- Axle across the end of a piston rod. It pushes a spring and carries four rollers that clamp a valve gate.
- Datum: the middle of the axle; "front" is away from the rod.
- Rollers: on each side two needle bearings, 12 mm bore, 10 mm long, without inner rings, centred 28.15 and 39.85 mm out. The inner roller carries 3.34 kN, the outer one the same in the opposite direction.
- Rod: 13 mm across its flats, end face 6 mm behind the axis, M6 thread in its centre.
- Spring: 15 mm outside, 10.6 mm inside, seated 4 mm in front.
- A stem 30 mm across comes within 5 mm of the axis in front.
- Retaining buttons with 5.1 mm pegs, 4 mm long, seat on the ends, 45.2 mm out.
- Fitted endways through slots 22.3 mm wide; its middle then lies in a 46 mm gap.
- 600 a year, one million cycles, greased, 10 to 60 °C.

The needles run directly on the axle, so its 12 mm journals must be bearing races: hard and ground. The same axle is bent at every clamping. 16MnCr5 suits both, with a case of 60 HRC over a tough core. It is turned with stock, milled, hardened and then ground.

The two roller forces on a side lie 11.7 mm apart and bend the axle with 39 N·m. Its weakest section is the 11.6 mm grinding relief beside the hub, at about 255 MPa.

The hub is 21.5 mm across, to pass the slots, and 45.6 mm long, to fit the gap. A front flat seats the spring and stays clear of the stem. It is 32 mm long, so the hub's full-round ends pass either side of the 30 mm stem.

A 13.1 mm notch at the back keys the rod's flats. The M6 screw passes through the 10 mm left between notch and flat, and its 10 mm head sits inside the spring.

The model, in CadQuery:

```python
"""Crosshead."""

import cadquery as cq

EDGE = 0.5
PLAY = 0.1
CLEAR = {3: 3.4, 5: 5.5, 6: 6.4, 8: 9}
TAIL_D = 30
YOKE_W = 68
THRUST_T = 0.5
ROLLER_W = 10.5
ROLLER_Y = YOKE_W / 2 + THRUST_T + PLAY
AXLE_END = ROLLER_Y + ROLLER_W + PLAY
HUB_D, JOURNAL_D, UNDERCUT, SHIM_T = 21.5, 12, 0.2, 1
HUB_END = ROLLER_Y - SHIM_T - ROLLER_W - 3 * PLAY
HUB_FRONT, HUB_BACK, HUB_FLAT = 4, 6, TAIL_D + 2
PEG_D = 5
PEG_L = 4
ROD_FLATS = 13


head = (
    cq.Workplane("XY")
    .circle(JOURNAL_D / 2)
    .extrude(AXLE_END, both=True)
    .faces("<Z or >Z")
    .edges()
    .chamfer(EDGE)
)
hub = cq.Workplane("XY").circle(HUB_D / 2).extrude(HUB_END, both=True)
head = head.union(hub)

# grinding reliefs
relief_r = JOURNAL_D / 2 - UNDERCUT + EDGE
reliefs = (
    cq.Workplane("XZ")
    .pushPoints([(relief_r, HUB_END + EDGE), (relief_r, -HUB_END - EDGE)])
    .circle(EDGE - 0.01)
    .revolve(360, (0, 0, 0), (0, 1, 0))
)
head = head.cut(reliefs)

# one flat seats the spring, the other keys the rod
for x, width in ((HUB_FRONT + HUB_D / 2, HUB_FLAT), (-HUB_BACK - HUB_D / 2, ROD_FLATS + PLAY)):
    flat = (
        cq.Workplane("XY")
        .box(HUB_D, 2 * HUB_D, width)
        .edges("|Y")
        .fillet(EDGE)
        .translate((x, 0, 0))
    )
    head = head.cut(flat)

rod_hole = (
    cq.Workplane("YZ", origin=(HUB_FRONT, 0, 0))
    .circle(CLEAR[6] / 2)
    .extrude(-HUB_D)
)
head = head.cut(rod_hole)

for end in (">Z", "<Z"):
    head = (
        head.faces(end)
        .workplane(origin=(0, 0, 0))
        .hole(PEG_D, PEG_L + EDGE)
    )

result = head
```
